In an over-centre latch, this pivot joins a hand lever to its link. It turns through about 85° each time the latch is worked, greased, outdoors.

Datum: the middle of the lever's eye. The eye has an 8 mm bore and is 20 mm wide, with a 4.6 mm slot in the middle where the link comes in square to the bore. The link is a 4 mm rod with an M4 x 0.5 thread. Turning it in the pivot sets the latch's preload, and it must then be locked from the side of the lever without marring its thread.

The link pushes with up to 2.0 kN. Nothing should stand out beyond the eye's sides. 600 a year.

A cross-threaded pin is weakest beside its own hole. The eye supports it on both sides of the slot, so the bending moment is about 2.6 mm × 2.0 kN = 5.2 N m. At 7.95 mm diameter with a 4 mm hole through it, the section modulus is 14.3 mm³ and the stress 365 MPa. Soft stainless would yield. Stainless 420 tempered to 32 HRC yields near 750 MPa and keeps its threads tough.

The barrel is 20 mm long, flush with the eye, and has 0.05 mm of play in the bore. An M3 thread runs in from one end to the link's hole. A brass-tipped set screw there locks the link and spares its thread.

It is turned and tapped soft, then hardened and ground to size. Both ends are chamfered by 0.4 mm to enter the bore.

The part in build123d (millimetres):

```python
"""Lever barrel."""

from build123d import *

M3 = 3
M3_CORE = 2.5
LEAD_IN = 0.4
BARREL_D = 8
RUN_PLAY = 0.05
LEVER_W = 20
ROD_D = 4
LOCK_TAP = 9
LOCK_CORE = 10.5
CENTRE = Align.CENTER
HIGH = Align.MAX
HANGING = (CENTRE, CENTRE, HIGH)


def blind_thread(d, core, depth, core_depth):
    """A tapped hole that goes down from z = 0, to subtract."""
    with BuildPart(mode=Mode.PRIVATE) as hole:
        Cylinder(d / 2, depth, align=HANGING)
        Cylinder(core / 2, core_depth, align=HANGING)
    return hole.part


def barrel(length):
    """A pivot pin along z that is tapped across for the link."""
    with BuildPart(mode=Mode.PRIVATE) as pin:
        Cylinder((BARREL_D - RUN_PLAY) / 2, length)
        chamfer(pin.edges().filter_by(GeomType.CIRCLE), LEAD_IN)
        Cylinder(ROD_D / 2, 2 * BARREL_D, rotation=(0, 90, 0), mode=Mode.SUBTRACT)
    return pin.part


with BuildPart() as pin:
    add(barrel(LEVER_W))
    with Locations((0, 0, LEVER_W / 2)):  # for the set screw that locks the link
        add(blind_thread(M3, M3_CORE, LOCK_TAP, LOCK_CORE), mode=Mode.SUBTRACT)

result = pin.part
```
